Under a boat's hatch lid, a quarter-turn handle swings an arm beneath the deck edge to pull the lid on to its seal. Design the arm. Origin: spindle axis; the shut arm points to −y, the open one to +x; mm.

- Spindle end: a 12.6 square, 7.6 long, with an M5 end screw and a 20 washer that must clamp the arm.
- At radius 116 an adjustable M5 stud, locked by a nut below, runs up a ramp under the deck.
- Stops: two 10 diameter pins at (−15, −18) and (18, 15), which the arm's sides meet when shut and open.
- Seal force: 31 N down on the stud. The arm's sag must stay small against the seal's 2.5 squeeze.
- Damp, opened many times a day.
- 240 a year.

Stiffness matters more than strength, because any sag is lost from the seal. An 8 mm plate of 5052 gives both. At the hub's edge the moment is 31 × 98 = 3,040 N mm, which is 14 MPa on a 20 × 8 mm section. The tip sags about 0.16 mm.

The 8 mm also exceeds the spindle's 7.6 mm square, so the end screw clamps the arm and not the spindle. It gives the M5 stud eight millimetres of thread as well.

The stops fix the arm's width: with straight sides 20 mm apart, it meets one pin when shut and the other after 90°. The hub is 36 mm in diameter, which leaves 0.4 mm to the pins and good walls round the 13 mm square hole.

The outline and the square are laser-cut in one go. The stud's hole is then tapped, and the arm is tumbled because hands reach past it.

CAD program (CadQuery, mm):

```python
"""Latch cam."""

import cadquery as cq

SQUARE = 13
CAM_T = 8
CAM_W = 20
CAM_HUB_D = 36
CAM_REACH = 116

hub = cq.Workplane("XY").circle(CAM_HUB_D / 2).extrude(CAM_T)

square = (
    cq.Workplane("XY")
    .rect(SQUARE, SQUARE)
    .extrude(CAM_T)
    .edges("|Z")
    .fillet(1)
)

cam = (
    cq.Workplane("XY")
    .center(0, -CAM_REACH / 2)
    .slot2D(CAM_REACH + CAM_W, CAM_W, 90)
    .extrude(CAM_T)
    .union(hub)
    .cut(square)
    .faces(">Z")
    .workplane(origin=(0, -CAM_REACH, CAM_T))
    .hole(5)  # tapped M5
)

result = cam
```
